- Grips the edge of a phone in an outdoor clamp, and keeps the phone from tipping out forwards.
- Four to a clamp, 12,000 a year: two on a sliding jaw, two on fixed ledges under the phone.
- Datum: the plane of the phone's back. The phone is about 8 mm thick.
- Mounting faces stand 3° off square to that plane: they lean away from the phone toward the front. Their flats are 12 mm wide on the jaw and 16 mm on the ledges. The jaw's face ends 9.5 mm ahead of the datum; the pad may overhang it by 1 mm.
- The jaw closes in clicks of 1.25 mm, so up to that much slack is left for the pad to fill.
- Sun, salt spray, daily use by strangers.

The clamp can stop up to 1.25 mm short of the phone, so the pad has to be springy over that distance. Two ribs stand 2.3 mm above a 1.5 mm base. They are 2 mm wide at the root and 1.2 mm at the top, and bend and squash where a solid block would be too stiff.

Along the front edge a lip rises to 6 mm, past the ribs, and hooks over the phone's face. It slopes on its inner side, so the phone is guided back as the jaw closes. A much thicker phone will push the lip aside.

The section is the same all along, 10 mm wide, and the pad is 13 mm long. That covers the jaw's flat and fits the ledges, so one piece serves all four places. It is pressed in EPDM, for sun and salt, and its flat back is glued on.

The part in build123d (millimetres):

```python
"""Short pad. Zero is the middle of the glued back; x points forward, z toward the phone's edge. On the jaw the pad overhangs by 0.8, so the plane of the phone's back lies at x = -5.3."""

from build123d import *

GRIP_PAD = [(-5, 0), (5, 0), (4.8, 6), (3.6, 6), (2.8, 1.5), *[(x + dx, z) for x in (0.5, -3.5) for dx, z in ((1, 1.5), (0.6, 3.8), (-0.6, 3.8), (-1, 1.5))], (-5, 1.5)]  # two ribs take up a click; the lip stands over the phone


def outline(points, plane=Plane.XY):
    """A closed sketch through points; a third number is the radius of the arc that ends there (positive: clockwise)."""
    with BuildSketch(plane, mode=Mode.PRIVATE) as sketch:
        with BuildLine():
            for a, b in zip(points, [*points[1:], points[0]]):
                RadiusArc(a[:2], b[:2], b[2]) if len(b) > 2 else Line(a[:2], b)
        make_face()
    return sketch.sketch


length = 13

with BuildPart() as rubber:
    extrude(outline(GRIP_PAD, Plane.XZ), length / 2, both=True)

result = rubber.part
```
